Guide pulleys for a saw's diamond wire must run in a plane 85 mm from a 16 mm steel plate, and this part holds one pulley's axle out from that plate. The plate has an M12 thread right through it and nothing may stand out at its back; the axle ends in an M8 stud 12 mm long below a flat shoulder 13 mm across flats, and carries the wire 15 mm above that shoulder. The wire turns through 90° at 40 N, which loads the pulley sideways with 57 N, there may be coolant mist, and with six in every saw the yearly need is 240.

The wire's plane less the axle's 15 mm fixes the length at 70 mm. I make the post from 24 mm hexagon bar, which gives a spanner its grip with no milling. Stainless 303 turns freely and needs no paint in the mist.

One end is turned to an M12 stud, 15 mm long, so it stays 1 mm inside the plate's back. A relief next to the shoulder lets the hexagon seat flat. The other end has an M8 thread 15 mm deep, 3 mm more than the axle's stud, so the axle tightens on its shoulder.

The load's moment is 57 N x 85 mm = 4.8 N m. The tightened shoulder normally carries it. Even if the stud's 9.2 mm relief took it alone, the bending stress would be 4,800 / 76 mm³ = 63 MPa, which 303 stands easily.

CAD program (CadQuery, mm):

```python
"""Pulley post."""

import math
import cadquery as cq

POST_H = 70
WINDER_T = 16
PITCH = {8: 1.25, 12: 1.75}

AXLE_STUD = 12
POST_FLATS = 24


def stud(size, length):
    """A threaded end that hangs from a shoulder at z = 0, with its relief."""
    pitch = PITCH[size]
    relief = cq.Workplane("XY").circle((size - 1.6 * pitch) / 2).extrude(-2 * pitch)
    thread = (
        cq.Workplane("XY", origin=(0, 0, -length))
        .circle(size / 2)
        .extrude(length - 2 * pitch)
        .faces("<Z").edges().chamfer(0.8 * pitch)
    )
    return relief.union(thread)


def axle_seat(body):
    """Threads stand at their major diameter."""
    size, depth = 8, AXLE_STUD + 3
    pitch = PITCH[size]
    core = round(size - pitch, 1)
    return (
        body.faces(">Z").workplane(origin=(0, 0, POST_H)).hole(size, depth)
        .faces(">Z").workplane(origin=(0, 0, POST_H)).hole(core, depth + 3 * pitch)
    )


post = (
    cq.Workplane("XY")
    .polygon(6, 2 * POST_FLATS / math.sqrt(3))
    .extrude(POST_H)
    .union(stud(12, WINDER_T - 1))
)

result = axle_seat(post)
```
